- Closes the left side of a truck's drive bay, and holds the left edge of a plastic front cover.
- Datum: y = 0 at the mast's front, forward is negative; heights from the floor; x from the centreline, negative on this side. Left is as seen from in front of the truck.
- Its outer face lies at x = -357 at y -25, and runs 3° inward toward the front.
- Bulkhead: front face at y -10, M6 threads at x -332, heights 400, 700 and 1,000.
- Two M6 threads behind the panel: y -100, height 339, and y -269, height 213.
- Three M6 cover screws need threads in the panel: y -243, -127 and -56, at heights 470, 690 and 900.
- The cover's edge runs from y -285 at height 375 to y -25 at height 930; the panel must reach under it.
- A skirt ends at height 150, and a base beam at 349.
- It must take a 300 N kick. 300 a year.

Kicks and bumps land here, so the panel is steel. A 2 mm S235 sheet, laser cut with one fold, needs no tool of its own.

The fold turns in a flange that lies on the bulkhead, with three 6.6 mm holes. It closes to 87°, because the side runs 3° inward. The flange covers heights 365 to 1,035, and so starts above the base beam. Besides holding the panel, it stiffens the long rear edge.

Below, two more holes pick up the threads behind. The foot is at 152 mm, 2 mm over the skirt.

The front edge follows the cover's curve and runs on beneath it, by 12 mm along the lower front. Around the three cover screws it reaches further forward, to give each a full seat. A 2 mm sheet can't hold an M6 thread, so 8.7 mm holes take self-clinching nuts. The kick is to be tested on the first panel.

The part in CadQuery (millimetres):

```python
"""Left side panel."""

import math
import cadquery as cq

BEAM_T = 20
BULKHEAD_T = 10
BODY_HALF = 360
COVER_BACK = -25
COVER_FOOT = 152
COVER_WALL = 3
DRAFT = 3
COVER_SCREWS = [(-218, 470), (-102, 690), (-31, 900)]
PANEL_SCREWS = [(-75, 339), (-244, 213)]
PANEL_T, PANEL_BEND, PANEL_FLANGE = 2, 2, (320, 365, 1035)
PANEL_EDGE = [(3, COVER_FOOT), (-272, COVER_FOOT, 5), (-272, 410, 60), (-150, 625, 300), (-50, 890, 300), (-11, 1020)]
FLANGE_SCREW_X, FLANGE_SCREW_Z = 332, (400, 700, 1000)
CLEAR = {3: 3.4, 4: 4.5, 5: 5.5, 6: 6.6, 8: 9, 10: 11, 16: 17}
CLINCH_HOLE = 8.7


def sin(a): return math.sin(math.radians(a))


def cos(a): return math.cos(math.radians(a))


def tan(a): return math.tan(math.radians(a))


def outline(corners):
    """A flat face through corners (x, y) or (x, y, radius)."""
    face = cq.Sketch().polygon([c[:2] for c in [*corners, corners[0]]])
    for x, y, radius in (c for c in corners if len(c) > 2):
        face = face.reset().vertices(cq.selectors.NearestToPointSelector((x, y, 0))).fillet(radius)
    return face.reset()


def cheek(side, inset):
    """The drafted side of the body, inset from the cover's outside: x runs along it, y up, z outward."""
    plane = cq.Plane(
        origin=(side * BODY_HALF, COVER_BACK, 0),
        xDir=(sin(DRAFT), side * cos(DRAFT), 0),
        normal=(side * cos(DRAFT), -sin(DRAFT), 0),
    )
    return cq.Workplane(plane).workplane(offset=-inset)


def cheek_x(y, inset):
    return BODY_HALF - inset / cos(DRAFT) + (y - COVER_BACK) * tan(DRAFT)


side = -1

tip, low, high = PANEL_FLANGE

# bent flange
front, back = -BULKHEAD_T, -BULKHEAD_T - PANEL_T
outside, inside = COVER_WALL, COVER_WALL + PANEL_T
end_y = -BEAM_T - 5
outer_bend = (side * cheek_x(front, outside), front)
inner_bend = (side * cheek_x(back, inside), back)
flange = (
    cq.Workplane("XY", origin=(0, 0, low))
    .polyline([
        (side * tip, front),
        outer_bend,
        (side * cheek_x(end_y, outside), end_y),
        (side * cheek_x(end_y, inside), end_y),
        inner_bend,
        (side * tip, back),
    ])
    .close()
    .extrude(high - low)
)
for corner, radius in [(inner_bend, PANEL_BEND), (outer_bend, PANEL_BEND + PANEL_T)]:
    middle = (*corner, (low + high) / 2)
    flange = flange.edges(cq.selectors.NearestToPointSelector(middle)).fillet(radius)

# drafted sheet
face = cheek(side, COVER_WALL)
profile = outline([(side * a, *rest) for a, *rest in [*PANEL_EDGE, (-1, high), (3, high)]])
sheet = face.placeSketch(profile).extrude(-PANEL_T)

panel = (
    sheet.union(flange)
    .copyWorkplane(face)
    .pushPoints([(side * a, z) for a, z in COVER_SCREWS])
    .hole(CLINCH_HOLE, PANEL_T)
    .copyWorkplane(face)
    .pushPoints([(side * a, z) for a, z in PANEL_SCREWS])
    .hole(CLEAR[6], PANEL_T)
    .copyWorkplane(cq.Workplane("ZX", origin=(0, -BULKHEAD_T, 0)))
    .pushPoints([(z, side * FLANGE_SCREW_X) for z in FLANGE_SCREW_Z])
    .hole(CLEAR[6], PANEL_T)
)

result = panel
```
